We need the piece that carries a track unit off the side of the frame of a 360 kg tracked mower. There are two on each side, so 1,200 a year.

Take the outer face of the frame's side rail as datum. The rail is 50 mm high, and a cross beam 50 mm wide and 50 high meets it from inside at the same spot. The track unit's inner side plate, 5 mm steel, stands upright and parallel to the rail with its near face 46 mm out. The track's middle is 98 mm out.

Worst case, the whole machine, with a 60 kg tool on it, rests on one track and drops into a rut. With a factor of two for the shock, each piece sees 4.1 kN upward at the track's middle. It lives in mud and wet grass. The joints are permanent.

The load bends this piece most at the rail: 4.1 kN × 98 mm = 400 N·m. It also twists when a track hits something, so I want a closed section. Square tube, 50 × 50 × 3 mm, has a section modulus of about 7,800 mm³, which gives 51 MPa against 235 for S235.

The 50 mm size also matches the height of the rail and the cross beam behind it. The walls line up, and the load runs on into the beam instead of denting the rail's side.

The piece is simply sawn square at both ends, 46 mm long, and welded all round to rail and plate. That closes the tube against mud. It needs no holes and no machining, and the saw's length stop sets the distance of the track plate.

The model, in CadQuery:

```python
"""Outrigger."""

import cadquery as cq

TRACK_X = 385
PLATE_T = 5
PLATE_GAP = 94
INNER_X = TRACK_X - PLATE_GAP / 2
FRAME_W = 574
BEAM = dict(w=50, h=50, wall=3, r=5)
OUTRIGGER_L = INNER_X - PLATE_T - FRAME_W / 2
section = BEAM
length = OUTRIGGER_L

bore = (
    cq.Workplane("YZ")
    .rect(section["w"] - 2 * section["wall"], section["h"] - 2 * section["wall"])
    .extrude(length)
    .edges("|X")
    .fillet(section["r"] - section["wall"])
)

result = (
    cq.Workplane("YZ")
    .rect(section["w"], section["h"])
    .extrude(length)
    .edges("|X")
    .fillet(section["r"])
    .cut(bore)
)
```
